A planter hangs on a tractor's three-point hitch, and a pair of these parts, 52 mm apart, joins the upper link to the planter's beam; 400 are needed a year. The beam is 100 mm square. The link's 25.4 mm pin lies 350 mm ahead of the beam's middle and 570 mm above its top, and a 12.2 mm peg 36 mm below it keeps the pin from turning. Sloping 50 mm tubes meet each part from outside, one 345 mm ahead of the beam's middle and about 300 mm above its top, one right above the beam at about 565 mm. On bumps the link pulls the pair ahead with 40 kN.

The pull lies in the part's own plane, so I cut it flat from 10 mm S355. Each plate takes 20 kN at the pin, which presses on the hole with 79 MPa.

The sloping tubes hold the plate upright and take the tipping moment between them, one ahead and one behind: 20 kN x 570 / 345 = 33 kN, up at the front one and down at the rear one. The foot on the beam then has only the pull to carry. So the plate needs material along a few lines: from pin to rear tube, down to the beam, and slantwise from the front tube to the foot. A large window takes out the rest and leaves bars some 75 to 105 mm wide. The pull alone puts about 23 MPa in the top one. The tubes' 33 kN must also cross the window, and that bends the bars: if the top one takes half of it over its free 225 mm, 16.5 kN x 112 mm = 1.9 kN m adds 144 MPa. Some 170 MPa in all is still under half of the steel's 355.

The tubes rise inward at 45 degrees, so each also loads its plate sideways with 33 kN: the front ones press the two plates together, the rear ones pull them apart. A 10 mm plate bends under a small part of that. With nothing between the plates, the tipping moment of 11.4 kN m would fall back on the foot. Only 100 mm of that stand on the beam, and there it would make up to 684 MPa. So I ask the designer of the planter's frame for two spacers, each a 52 mm length of 50 x 5 mm square tube in S355, welded between the plates where the front tubes and the rear tubes end. The 33 kN put about 40 MPa in each. I keep the plate whole at both places, 35 mm clear of the window. The pair holds only with both spacers in, so no mast may go to work without them.

Where the tubes land, the bars are wider than the tubes' 50 mm, so there is room for a weld on each side. The foot is 120 mm long and covers the full width of the beam. The pin's hole has 0.3 mm of play, because it is pulled out by hand.

The part in FreeCAD (millimetres):

```python
"""Mast plate, drawn flat: x to the rear and y up, from the ground under the tractor's rear axle. The beam's middle lies at (1480, 540)."""

import math
import FreeCAD as App
import Part
from FreeCAD import Vector

HITCH_PIN = (1040, 550)
TOP_PIN = 25.4
TOP_BALL = (25.7, 51)
MAST_PIN = (1130, HITCH_PIN[1] + 610)
FORK_PLAY = 1
BEAM = (1480, 540)
BEAM_TUBE = 100
LEG_T = 10
SECTION_TUBE = 50
STRUT_X = 350


def path(corners):
    """Closed lines through corners (x, y) or (x, y, r): r rounds the corner."""
    spots, edges, start, last = [Vector(c[0], c[1], 0) for c in corners], [], None, None
    for k, here in enumerate(spots):
        r, a, b = corners[k][2] if len(corners[k]) > 2 else 0, here, here
        if r:
            u, v = (spots[k - 1] - here).normalize(), (spots[(k + 1) % len(spots)] - here).normalize()
            half = u.getAngle(v) / 2
            a, b = (here + w * (r / math.tan(half)) for w in (u, v))
        if start is None:
            start = a
        elif (a - last).Length > 1e-6:
            edges.append(Part.LineSegment(last, a).toShape())
        if r:
            middle = here + (u + v).normalize() * (r / math.sin(half) - r)
            edges.append(Part.Arc(a, middle, b).toShape())
        last = b
    if (start - last).Length > 1e-6:
        edges.append(Part.LineSegment(last, start).toShape())
    return Part.Wire(edges)


def outline(*corners):
    return Part.Face(path(corners))


FLAG_L = 36
FLAG_PEG = 12.2
PIN_PLAY = 0.3


def plate(edge, window, t, pins=()):
    """A flat piece with a window and holes (spot, d) for pins."""
    flat = edge.extrude(Vector(0, 0, t)).cut(window.extrude(Vector(0, 0, t)))
    for (x, y), d in pins:
        flat = flat.cut(Part.makeCylinder((d + PIN_PLAY) / 2, t, Vector(x, y, 0)))
    return flat


BEAM_TOP, BEAM_FRONT, BEAM_REAR = BEAM[1] + BEAM_TUBE / 2, BEAM[0] - BEAM_TUBE / 2, BEAM[0] + BEAM_TUBE / 2
MAST_X = (TOP_BALL[1] + FORK_PLAY) / 2
TIE_TOP = HITCH_PIN[1] + SECTION_TUBE / 2
STRUT_RUN = STRUT_X - MAST_X - LEG_T


def make_mast_plate():  # with spacers between the two plates, the struts ahead and the braces behind take the top link's moment, its foot only the pull
    (y, z), chin = MAST_PIN, TIE_TOP + STRUT_RUN - 60
    edge = outline((BEAM_FRONT - 20, BEAM_TOP), (BEAM_REAR, BEAM_TOP), (BEAM_REAR - 10, z + 38, 30), (y - 38, z + 38, 34), (y - 38, chin, 20), (y + 45, chin, 40))
    window = outline((BEAM_FRONT - 10, BEAM_TOP + 130, 20), (BEAM_FRONT - 10, z - 50, 30), (y + 65, z - 50, 30), (y + 65, chin + 90, 30))
    return plate(edge, window, LEG_T, [(MAST_PIN, TOP_PIN), ((y, z - FLAG_L), FLAG_PEG)])


result = make_mast_plate()
Part.show(result)
```
